Under the lowest deck of a robot's lift carriage, a small slip ring passes signals to a turning shaft, and this part keeps its stator still. It hangs on two 30 mm spacers, with M3 screws at x ±50 from the shaft's axis; the stator, 12.5 mm across, stands upright on the axis through the part's level, and its flange hangs on two 15 mm spacers below, with M3 screws at x ±10, while a cable clip has its M3 screw at (−30, −2). A pulley 61 mm across turns above, with screw heads down to 28.5 mm under the deck, and side plates stand at x ±66; the slip ring weighs 11 g, its leads are soldered before it is fitted, the air reaches 80 °C, and 150 are needed a year.

The load is a slip ring of 11 g and the tug of its cable, so a strip of 6061-T6, 112 x 24 x 3 mm, is enough. The outline is cut by laser, and the threads are drilled and tapped.

The strip's top lies 30 mm under the deck, 1.5 mm below the turning screw heads. Its outer holes, 100 mm apart, put the long spacers well outside the 61 mm pulley, and its ends stay 10 mm off the side plates.

A slot 13 mm wide leaves 0.25 mm round the stator's body. It is open at one long edge, so the strip can be slid on from the side with the leads already soldered. Behind the slot 5.5 mm of metal joins the two halves.

The stator's screws thread straight into the strip. Its 3 mm hold six turns of an M3 thread, and there are no nuts to reach under the pulley. Between these threads and the slot 2 mm remain.

The part in CadQuery (millimetres):

```python
"""Slip ring bar."""

import cadquery as cq

SLIP_BAR_Z = (45, 48)
SLIP_BAR_X = 50
SLIP_SCREW_X = 10
CLEARANCE = {1.6: 1.8, 2: 2.4, 3: 3.4, 4: 4.5, 5: 5.5, 6: 6.6}

SLIP_BAR_SCREWS = [(SLIP_BAR_X, 0), (-SLIP_BAR_X, 0)]
SLIP_RING_SCREWS, SLIP_BAR_CLIP = [(SLIP_SCREW_X, 0), (-SLIP_SCREW_X, 0)], [(-30, -2)]

thick = SLIP_BAR_Z[1] - SLIP_BAR_Z[0]

piece = (
    cq.Workplane("XY")
    .box(2 * SLIP_BAR_X + 12, 24, thick, centered=(True, True, False))
    .edges("|Z")
    .fillet(4)
)

# open, for the stator with its leads
slot = (
    cq.Workplane("XY")
    .moveTo(-6.5, -18)
    .lineTo(-6.5, 0)
    .threePointArc((0, 6.5), (6.5, 0))
    .lineTo(6.5, -18)
    .close()
    .extrude(thick)
)
piece = piece.cut(slot)

piece = (
    piece.faces(">Z")
    .workplane(origin=(0, 0, 0))
    .pushPoints(SLIP_BAR_SCREWS)
    .hole(CLEARANCE[3])
    .faces(">Z")
    .workplane(origin=(0, 0, 0))
    .pushPoints(SLIP_RING_SCREWS + SLIP_BAR_CLIP)
    .hole(3)
)

result = piece
```
